- Sits round the stem of a curtain robot's hook, carries its clamp spring and guides the stem's lower end.
- Datum: stem axis, z 0 at the sleeve's foot, which rests on a 1.2 mm pin.
- Stem: 3 mm steel wire, sliding. Its cross pin, 1.2 x 6 mm along y, stands at z 3.0 and must rise 9 mm freely, then lift the sleeve. The pin may not turn.
- Spring: 5.5 mm outside, 0.7 wire, lower end at z 15.8; 15 to 19 N.
- Slider round it: 8.2 mm wide in y, 6.0 in x. After a rise of 3.5 mm, steps outside y ±2.95 stop the sleeve's top.
- Load: 31 N from the cross pin, 25 N sideways from the stem. Lightly greased, indoors.
- 120,000 a year.

A rectangular block, 8 x 5.8 x 15.8 mm, fills the slider's guide with 0.2 mm of play and so cannot turn. A slot through it, 1.4 mm wide and 10.2 mm long, lets the cross pin rise 9 mm and passes that hold on to the hook.

The slot ends at z 12.6, and the 3.2 mm of nylon above it takes the pull. The pin bears there on about 3.3 mm², so 31 N gives 9 MPa, which PA6 carries easily. It also runs well on steel wire with a film of grease.

The bore is 3.25 mm only over its top 3.8 mm, where it bears the stem. Below, it widens with the draft, which lets the core out. The flat top is the spring's seat, and its wide shoulders meet the slider's steps. Injection moulding suits it: both mould halves form the slot, and slides form the bore.

The part in CadQuery (millimetres):

```python
"""Spring sleeve. The clamp spring's seat and the stem's lower bearing. The hook's pin runs in its slot, which keeps the hook from turning and ends its lift.."""

import math
import cadquery as cq

DRAFT = 0.6  # degrees
SLOPE = math.tan(math.radians(DRAFT))
PLAY = 0.2  # between moulded pieces that slide
SLIDER_TOP = 79.4
PIN_D = 1.2
LIFT = 9  # how far it is drawn out freely before its pin takes the sleeve along
CLAMP_SPRING = dict(wire=0.7, outer=5.5, active_coils=20, free_length=36.6, fitted_length=23)  # 15 to 19 N
EYE_D, EYE_L = 3.25, 2.4  # where slider and sleeve guide the stem
SLEEVE_W, SLEEVE_T, SLEEVE_L = 8, 5.8, 15.8
SLEEVE_TOP = SLIDER_TOP - EYE_L - CLAMP_SPRING["fitted_length"]
SLEEVE_LOW = SLEEVE_TOP - SLEEVE_L
STEM_LOW = SLEEVE_LOW + PLAY
HOOK_PIN_Z = STEM_LOW + 2.8
SLEEVE_HEAD = HOOK_PIN_Z + LIFT - SLEEVE_LOW  # above this its bore bears the stem


def sleeve_bore():
    return (
        cq.Workplane("XZ")
        .polyline([
            (0, 0),
            (EYE_D / 2 + SLEEVE_HEAD * SLOPE, 0),
            (EYE_D / 2, SLEEVE_HEAD),
            (EYE_D / 2, SLEEVE_L - 0.3),
            (EYE_D / 2 + 0.3, SLEEVE_L),
            (0, SLEEVE_L),
        ])
        .close()
        .revolve(360, (0, 0), (0, 1))
    )


outline = cq.Sketch().rect(SLEEVE_T, SLEEVE_L).vertices().chamfer(0.3).reset()

# the slot widens outwards, and its tool runs out past the face
slot = (
    cq.Workplane("XZ")
    .center(0, HOOK_PIN_Z - SLEEVE_LOW + LIFT / 2)
    .slot2D(LIFT + PIN_D, PIN_D + PLAY, 90)
    .extrude(SLEEVE_W / 2 + 1, taper=-DRAFT)
)

sleeve = (
    cq.Workplane("XZ", origin=(0, 0, SLEEVE_L / 2))
    .placeSketch(outline)
    .extrude(SLEEVE_W / 2, taper=DRAFT)
    .cut(slot)
    .mirror("XZ", union=True)
    .cut(sleeve_bore())
)

result = sleeve
```
